Seven motor leads leave an aluminium housing through a drilled hole, and its edge must never cut them. Please design the lining.

Heights count from the milled seat on top of the housing. The hole is 23 mm, with a counterbore 25 mm wide and 1 mm deep. It breaks into the curved motor bore 9.2 mm down at its middle and 10 mm down at its sides. The winding starts 11.7 mm down. An earth lug lies flat on the seat, and a gasket 0.3 mm above it. Both overlap the counterbore's edge, so nothing may stand above zero.

Three leads are 4.2 mm thick and four are 1.4 mm. They carry up to 700 V, run hot beside the winding, and are pulled through at assembly. 3,000 a year.

PTFE suits all three demands: it insulates, stands the heat beside a winding, and lets leads slide. It is turned from rod, grooved across its end and parted off, since so plain a ring needs no mould.

The bush is 10.8 mm long and ends 11 mm down, so it covers the hole's metal even at the sides, where the motor bore cuts lowest. Its body is 22.8 mm and its flange 24.8 mm, each 0.2 mm under its hole, so it drops in by hand. The flange is 0.8 mm thick, and its top lies 0.2 mm below the seat. The lug and gasket above then keep it in, without glue or a snap.

A 1 mm flange would fill its counterbore with nothing to spare. At ±0.1 mm on each, it could stand 0.2 mm above the seat and hold the earth lug off its metal.

Leads can drag the bush up until its flange meets the gasket, 0.5 mm. A body that ended 10 mm down would then stand 9.5 mm down and bare the hole's edge at the sides. So the body reaches 11 mm down: dragged up, it still ends 0.5 mm past that edge, and at rest it stays 0.7 mm clear of the winding.

Two of the thin leads come to the hole along the motor, with their tops 10.1 mm down, and a plain end would press 0.9 mm into them. So a groove 8 mm wide and 1 mm deep crosses the end, and the bush is set by hand with the groove along the motor. The two leads then lie in it and keep the bush from turning. The groove's roof is 10 mm down, 0.1 mm above them. Dragged up to 9.5 mm, it still covers the hole's edge, which lies at most 9.3 mm down there.

A 20 mm bore leaves a 1.4 mm wall and ample room for the seven leads.

The part in build123d (millimetres):

```python
"""Lead bush. Its flange lies just below the earth lug's seat, z = 0, under the gasket and the lug; x runs along the motor."""

from build123d import *

LEAD_HOLE_D = 23
BUSH_BORE, BUSH_L, BUSH_FLANGE_D, BUSH_FLANGE_T, BUSH_PLAY = 20, 11, 25, 1, 0.2  # it lines the leads' hole; its heights count from the seat
BUSH_SINK = 0.2  # taken off the flange's top, so that it never lifts the earth lug
BUSH_GROOVE_W, BUSH_GROOVE = 8, 1  # across its end, for the two leads that come along the motor


def lead_bush_outline():
    flange, body = (BUSH_FLANGE_D - BUSH_PLAY) / 2, (LEAD_HOLE_D - BUSH_PLAY) / 2
    return [(body, -BUSH_L), (body, -BUSH_FLANGE_T), (flange, -BUSH_FLANGE_T), (flange, -BUSH_SINK)]


points = [(BUSH_BORE / 2, -BUSH_L), *lead_bush_outline(), (BUSH_BORE / 2, -BUSH_SINK)]
rounds = None

with BuildPart() as ring:
    with BuildSketch(Plane.XZ) as half:
        Polygon(*points, align=None)
        for corner, radius in (rounds or {}).items():
            fillet(half.vertices().sort_by_distance((*points[corner], 0))[0], radius)
    revolve(axis=Axis.Z)
    with Locations((0, 0, -BUSH_L)):
        Box(BUSH_FLANGE_D, BUSH_GROOVE_W, BUSH_GROOVE, align=(Align.CENTER, Align.CENTER, Align.MIN), mode=Mode.SUBTRACT)

result = ring.part
```
